After several turns round a drum, the tail of a 4 mm aramid rope must be held down on a flat aluminium face. Design the piece that holds it.

- Datum: the middle of the clamped length, on the face. The rope runs straight through it.
- The face has four M4 threads at the corners of a 14 mm square about the datum, 6 mm deep.
- Pull left in the rope: up to 75 N.
- The drum's flange, 84 mm across, is centred 46 mm back along the rope and 38 mm to one side. Stay clear of its outline.
- The rope contains an optical fibre: hold it firmly over a length, without sharp edges across it, and to a repeatable squeeze.
- Used outdoors on a flying camera dolly, four to each. 48 a year.

I use a flat plate, 24 × 24 × 6 mm, with a shallow groove for the rope. It grips the rope over 24 mm. With corners of 3 mm radius it clears the drum's flange by 2 mm.

The groove is 4.3 mm wide and 1.2 mm deep. With the plate set 0.8 mm off the face, the rope has 4.3 × 2.0 = 8.6 mm² for its 12.6 mm², a squeeze to 68%. Because the plate never touches the face, all the screw force goes into the rope. At friction 0.1 on two sides, 75 N needs only 375 N of it. The gap can be checked with a feeler gauge, which makes the squeeze repeatable.

Four 4.5 mm holes match the threads and leave 2.6 mm between hole and groove. The plate is milled from 7075, then tumbled, which takes the sharp edge off the groove's ends, and anodised.

The part in CadQuery (millimetres):

```python
"""Rope clamp. The rope runs along x; z = 0 is the grooved underside, 0.8 mm above the datum on the face."""

import cadquery as cq

CLEAR = {2.5: 2.7, 3: 3.4, 4: 4.5, 5: 5.5, 6: 6.6, 8: 9}
GRIP_W = 24
GRIP_T = 6
GRIP_SCREW = 7
GRIP_GROOVE = (4.3, 1.2)

result = (
    cq.Workplane("XY")
    .rect(GRIP_W, GRIP_W)
    .extrude(GRIP_T)
    .edges("|Z")
    .fillet(3)
    .cut(cq.Workplane("XY").box(GRIP_W, *GRIP_GROOVE, centered=(True, True, False)))
    .faces(">Z")
    .workplane(origin=(0, 0, GRIP_T))
    .rarray(2 * GRIP_SCREW, 2 * GRIP_SCREW, 2, 2)
    .hole(CLEAR[4])
)
```
